Four 80 mm stainless guide rods carry sliding clamps under a seabed trencher, and each rod end butts on a 15 mm steel plate, sometimes with a shim of 1 to 5 mm between. Plate and rod have matching 40 mm holes; the one in the rod is 25 mm deep, with an M20 thread beyond it. This part locates the rod on the plate and carries 9 kN across the joint, so that the M20 bolt (30 mm across flats), put in from the plate's far side, only pulls. It must go in after the rod is in place. Seawater, eight a year.

A rod trapped between two plates can't be slid on to a fixed peg, so the locating piece has to enter from outside, through the plate. That makes it a headed sleeve, turned from 316 bar, close enough to the stainless rod to sit bare against it.

The shank is 39.95 mm in a 40 mm hole and 36 mm long. Past the 15 mm plate it enters the rod by 21 mm, or 16 mm with the thickest shim, and never touches the bottom at 25 mm. A 1 mm chamfer leads it in.

The 22 mm bore keeps 1 mm clear round the bolt, so the sleeve takes the side load: 9,000 N on 873 mm² is 10 MPa of shear. The head is 64 mm across and 10 mm thick. Without it the bolt would only pull the sleeve deeper into the rod, and nothing would draw the rod up to the plate.

The part in CadQuery (millimetres):

```python
"""Rod spigot."""

import cadquery as cq

SPIGOT_D = 40
SPIGOT_PLAY = 0.05
SPIGOT_L = 36
SPIGOT_BORE = 22
SPIGOT_HEAD = (64, 10)


def thimble(bore, d, length, head_d, head_t, lead):
    """A headed sleeve round a bolt: the head lies below z = 0."""
    return (
        cq.Workplane("XZ")
        .polyline([
            (bore / 2, -head_t),
            (head_d / 2, -head_t),
            (head_d / 2, 0),
            (d / 2, 0),
            (d / 2, length - lead),
            (d / 2 - lead, length),
            (bore / 2, length),
        ])
        .close()
        .revolve(360, (0, 0, 0), (0, 1, 0))
    )


result = thimble(SPIGOT_BORE, SPIGOT_D - SPIGOT_PLAY, SPIGOT_L, *SPIGOT_HEAD, 1)
```
